Above a robot's upper locker, two door drives sit on a steel plate. When the doors open, a guard must keep guests' fingers out of them.

Datum: the centreline, at the front face of the plate's upturned flange, level with the plate's underside.
- Fixing: three tapped M4 holes in the flange, at 0 and ±80 mm, 16 mm up
- The plate's front edge is straight to ±104 mm, then falls back at 31 degrees
- Door links, 7.2 mm thick, move level from 17 to 24.2 mm below the datum. They sweep from 4 mm beside the centreline, round the corner, to 100 mm along the raked edge
- The guard goes on from the front, over the links
- No 12 mm finger may pass
- On top of the plate turn the drives' belts and pulleys, up to 36.5 mm above the datum
- Room: locker ceiling 42 mm below, head cover's edge 59 mm above and about 40 mm ahead, covers 214 mm to each side
- In guests' sight; 2,000 a year

The guard follows the plate's edge: a flat front with a wing bent back 31 degrees on each side. That takes one sheet and two bends, in 2 mm aluminium, laser cut. A flat roof of the same sheet runs forward from its top edge. It is welded on from above, out of guests' sight, before coating.

The guard reaches from 41 mm below the datum to 61 above. The wings are 120 mm long; higher than 28 mm above the datum they end at 110 mm, to clear a screw boss in the side cover. There they stand 200 mm to the side and the cover 214 mm, so just over this step a gap of up to 14 mm stays open, and strictly the need is missed: a 12 mm finger can squeeze round the wing's end. It doesn't reach the belts and pulleys, which begin 95 mm further in, more than a finger's length.

Without the roof, a 12 mm finger would get up through the 40 to 50 mm between guard and head cover, and reach the belts and pulleys. The roof's underside is 59 mm above the datum, level with the head cover's edge and 3 mm over the doors. The cover's inside is curved: it lies 52 mm ahead of the datum behind the camera, and 42 mm ahead at 100 mm to the side. The roof's edge follows it, at 43.5 and 34 mm, and stays 4 to 11 mm from the covers all round, so a 12 mm finger doesn't pass. A notch 9 mm wide lets the camera's lead through.

The doors' link pins go in under the roof. It leaves 68 mm over their heads, enough for the short arm of a hexagon key.

Each side has one slot for the links, from 3 mm beside the centreline, round the bend, to 110 mm along the wing. It gives the links 1.2 mm above and below, so it is 9.6 mm high and a 12 mm finger stays out. Since the slot starts just inside the links' innermost reach, the guard slides on over them. The strip left between the two slots ties upper and lower halves together.

Black powder coating hides the sheet. It thins out on sharp edges and doesn't round them, so all edges that hands or the camera's lead can touch, the slots' too, are rounded by 0.3 mm before coating.

The model, in CadQuery, with the edges not yet rounded:

```python
"""Upper fascia, drawn upside down: z points down from the plate's underside, -x is the front, and the brief's datum lies at x = -176."""

import math
import cadquery as cq

LINK_Z = 17
LINK_T = 7.2
FASCIA, FASCIA_T, FASCIA_BEND = (-178, 105, 120), 2, 31  # its face, the half width of its front and the length of a wing; how far a wing is bent back
FASCIA_Z = {"lower": (-32, 40), "upper": (-61, 41)}
WING_TOP = 110  # the wings' upper part ends here, before the side cover's screw boss
ROOF = [(-219.5, 50), (-206, 120), (-194.5, 150), (-175.5, 175), (-154, 190)]  # half of its front edge, 4 to 11 from the covers: a finger doesn't pass
ROOF_NOTCH = [(-226, -2.1), (-186, -11.7), (-186, -2.7), (-226, 6.9)]  # for the camera's lead, which runs aslant
FASCIA_SLOT, FASCIA_SCREWS = (3, 110, 1.2), [(y, -16) for y in (-80, 0, 80)]  # where the links' slot starts on the front and ends on a wing, and its room over and under them: a finger doesn't pass

(x, half, length), (start, end, room), (low, high), t = FASCIA, FASCIA_SLOT, FASCIA_Z["upper"], FASCIA_T
bend = math.radians(FASCIA_BEND)
slot, root = (LINK_Z - room, LINK_Z + LINK_T + room), half - 2 * t * math.tan(bend / 2)
axis = (x + 2 * t, root, 0), (x + 2 * t, root, 1)
foot = FASCIA_Z["lower"][0]

front = cq.Workplane("XY", origin=(x, 0, low)).box(t, root, high - low, centered=False)
corner = (
    cq.Workplane("XZ", origin=(0, root, 0))
    .moveTo(x, low)
    .rect(t, high - low, centered=False)
    .revolve(FASCIA_BEND, (x + 2 * t, 0), (x + 2 * t, -1))
)

# the wing and its slot are drawn flat, then bent back
wing = (
    cq.Workplane("YZ", origin=(x, root, 0))
    .polyline([(0, low), (WING_TOP, low), (WING_TOP, foot + 4), (length, foot + 4), (length, high), (0, high)])
    .close()
    .extrude(t)
    .edges("|X and >Y")
    .fillet(4)
    .rotate(*axis, -FASCIA_BEND)
)
front_slot = cq.Workplane("XY", origin=(x - 1, start, slot[0])).box(
    3 * t + 1, half + 5 - start, slot[1] - slot[0], centered=False
)
wing_slot = (
    cq.Workplane("XY", origin=(x - 1, root, slot[0]))
    .box(t + 2, end, slot[1] - slot[0], centered=False)
    .edges("|X and >Y")
    .fillet(3)
    .rotate(*axis, -FASCIA_BEND)
)

guard = front.union(corner).union(wing).cut(front_slot).cut(wing_slot)
guard = guard.mirror("XZ", union=True)

screws = cq.Workplane("YZ", origin=(x, 0, 0)).pushPoints(FASCIA_SCREWS).circle(4.5 / 2).extrude(t)
guard = guard.cut(screws)

# the roof, welded on flush with the top edge
middle = 1.5 * t  # the bend's radius at half the sheet's thickness
rim = [
    (x + t / 2, root),
    *[
        (
            x + 2 * t - middle * math.cos(bend) + along * math.sin(bend),
            root + middle * math.sin(bend) + along * math.cos(bend),
        )
        for along in (0, WING_TOP)
    ],
    *ROOF[::-1],
]
roof = (
    cq.Workplane("XY", origin=(0, 0, low))
    .polyline([*rim, *[(a, -b) for a, b in rim[::-1]]])
    .close()
    .extrude(t)
)
notch = (
    cq.Workplane("XY", origin=(0, 0, low - 1))
    .polyline(ROOF_NOTCH)
    .close()
    .extrude(t + 2)
    .edges("|Z and >X")
    .fillet(3)
)

result = guard.union(roof).cut(notch)
```
